Where each leg of a drone meets its landing skid, the two tubes need a joint. The leg is 14 mm tube with a 1.5 mm wall, and its end stops 8 mm short of the skid's axis. The skid is a 10 mm tube that runs through, 2.5 degrees off square to the leg, and has to come out for replacement. A rubber foot is bonded underneath; its outside is a sphere of 12 mm radius about the point where the axes cross, level with the skid's end caps. A hard landing puts about 270 N on the joint, nearly along the leg; with the aircraft's weight on one skid it takes 100 N, which may come from any direction. It meets wet grass and grit. 480 are needed each year, and one design should serve all four corners.

A round body lets a lathe do most of the work, so the tee is turned from 6061-T6 bar, then cross-drilled, tapped and anodised.

Its 10.7 mm spigot goes 20 mm into the leg's 11 mm bore and is bonded there. An 8 mm hole, 18 mm deep, lightens it. A landing's 270 N passes from the body's shoulder straight into the leg's end, at 270 / 59 mm² = 5 MPa. With 100 N sideways at the foot's sole, 12 + 10 = 22 mm from where the spigot turns hollow, the bending is 2.2 N m, or about 27 MPa.

The body is 17 mm across, which leaves 3.3 mm on each side of the 10.3 mm hole for the skid. That hole is drilled 2.5 degrees off square. An M4 set screw from the side holds the skid, which slides out once the screws in both its tees are loosened and an end cap is pulled off.

The lower end stops 8 mm below the skid's axis. Its 1.8 mm chamfer leaves about 1.5 mm of rubber at the edge; a sharp corner would leave 0.3 mm.

CAD program (OpenSCAD, mm):

```openscad
// Tee.

$fn = 96;

BOND = 0.3;  // play of the bonded spigot in the leg, and of the skid, which is not bonded, in its hole
LEG_D = 14;
LEG_WALL = 1.5;
LEG_SPLAY = 11;
LEG_BENDS = [52, 25];  // angles
SKID_D = 10;
TEE_D = 17;
TEE_BELOW = 8;
TEE_ABOVE = 8;
TEE_SPIGOT = 20;
TEE_EDGE = 1.8;
TEE_HOLLOW = [8, 18];  // diameter, depth

LEG_SLOPE = LEG_BENDS[0] + LEG_BENDS[1];
TEE_SKEW = asin(cos(LEG_SLOPE) * sin(LEG_SPLAY));

spigot = LEG_D - 2 * LEG_WALL - BOND;
spigot_edge = 0.6;
top = TEE_ABOVE + TEE_SPIGOT;

module body() {
    rotate_extrude()
        polygon([
            [0, -TEE_BELOW],
            [TEE_D / 2 - TEE_EDGE, -TEE_BELOW],
            [TEE_D / 2, -TEE_BELOW + TEE_EDGE],
            [TEE_D / 2, TEE_ABOVE],
            [spigot / 2, TEE_ABOVE],
            [spigot / 2, top - spigot_edge],
            [spigot / 2 - spigot_edge, top],
            [TEE_HOLLOW[0] / 2, top],
            [TEE_HOLLOW[0] / 2, top - TEE_HOLLOW[1]],
            [0, top - TEE_HOLLOW[1] - TEE_HOLLOW[0] / 2 / tan(70)]
        ]);
}

difference() {
    body();

    // skid hole
    rotate([0, 90 + TEE_SKEW, 0])
        cylinder(d = SKID_D + BOND, h = 2 * TEE_D, center = true);

    // side hole, from the skid hole out to +y
    rotate([-90, 0, 0])
        cylinder(d = 4, h = TEE_D);
}
```
